- Upright at a rear corner of a machine guard, left or right. It stands on the table and ends level with the roof frame, 948.5 mm higher.
- Datum: mid-height.
- The guard is built from 40 mm square profile with 8 mm slots. Rails butt against the post along the rear wall at 0 and ±454.25 mm, and from the front at ±454.25 mm.
- Each rail has an M8 button-head screw in its end. The head slides into an 8 mm slot and is tightened with a 5 mm key.
- Panes 5 mm thick sit in the slots between the rails.
- A door of about 7 kg hangs on two hinges at ±300 mm, each held by an M6 slot nut in the outer face.
- 60 a year.

Rails, panes and hinges all want the same slot, so the post is a length of the same 40 x 40 profile in anodised 6063-T6, sawn to 948.5 mm. Hinges and panes then need no machining at all.

What remains is to reach the screws. A rail's screw head sits in the near slot, out of sight, and its socket faces the post's middle. I drill 7 mm holes right through the post on the rails' centre lines, and a 5 mm key passes with room to spare. Three holes go through one way, for the rails at bottom, middle and top, and two the other way.

Corner brackets would avoid the holes, but they would stand in the way of panes and doors. The hole pattern is symmetrical about mid-height, so one jig and one piece serve the left and the right corner. The post's ends stay plain, because the bottom rails hold it to the table.

The model, in FreeCAD:

```python
"""Rear post."""

import FreeCAD as App
import Part
from FreeCAD import Vector

UP = Vector(0, 0, 1)
RIGHT = Vector(1, 0, 0)
BACK = Vector(0, 1, 0)


def pair(half, middle=0):
    return (middle - half, middle + half)


FRAME_TOP = 745
PAD_T = 15
SHEET = 1.5
BED_T = 30
BED_UNDER = FRAME_TOP + PAD_T
BED_TOP = BED_UNDER + BED_T
DECK = BED_TOP + SHEET
PROFILE, SLOT_W, SLOT_LIP, SLOT_FLOOR, PROFILE_CORE = 40, 8.2, 4.5, 12.25, 6.8
HALF = PROFILE / 2
ROOF = 1740
POST_L = ROOF - DECK
KEY_HOLE_D = 7


def at(point, way):
    """A place on an upright face whose z points along way and whose y points up."""
    return App.Placement(point, App.Rotation(UP.cross(way), UP, way, "ZXY"))


def mirrored(half):
    """A whole outline from its right half."""
    return half + [(-x, y) for x, y in reversed(half)]


def drill(shape, diameter, points, way, depth):
    holes = []
    for p in points:
        hole = Part.makeCylinder(diameter / 2, depth)
        hole.Placement = at(p, way)
        holes.append(hole)
    return shape.cut(holes)


def profile(length):
    """40 x 40 profile with four slots I8, along z about its middle."""
    lip, floor = HALF - SLOT_LIP, HALF - SLOT_FLOOR
    bottom = -length / 2
    bar = Part.makeBox(PROFILE, PROFILE, length, Vector(-HALF, -HALF, bottom))
    bar = bar.makeFillet(3, [e for e in bar.Edges if abs(e.Length - length) < 1e-6])

    outline = mirrored([(4.5, floor), (10, floor + 5.5), (10, lip), (SLOT_W / 2, lip), (SLOT_W / 2, HALF)])
    points = [Vector(x, y, bottom) for x, y in outline]
    slot = Part.Face(Part.makePolygon(points + points[:1])).extrude(UP * length)

    voids = [slot.rotated(Vector(0, 0, 0), UP, angle) for angle in (0, 90, 180, 270)]
    voids += [Part.makeBox(6, 6, length, Vector(x - 3, y - 3, bottom)) for x in pair(15) for y in pair(15)]
    voids.append(Part.makeCylinder(PROFILE_CORE / 2, length, Vector(0, 0, bottom)))
    return bar.cut(voids)


def key_holes(shape, zs, way=RIGHT):
    """Holes through which a key reaches the screw heads in the far slot."""
    return drill(shape, KEY_HOLE_D, [Vector(-HALF * way.x, -HALF * way.y, z) for z in zs], way, PROFILE)


piece = profile(POST_L)
piece = key_holes(piece, [0, *pair(POST_L / 2 - HALF)])
piece = key_holes(piece, pair(POST_L / 2 - HALF), BACK)

result = piece
Part.show(result)
```
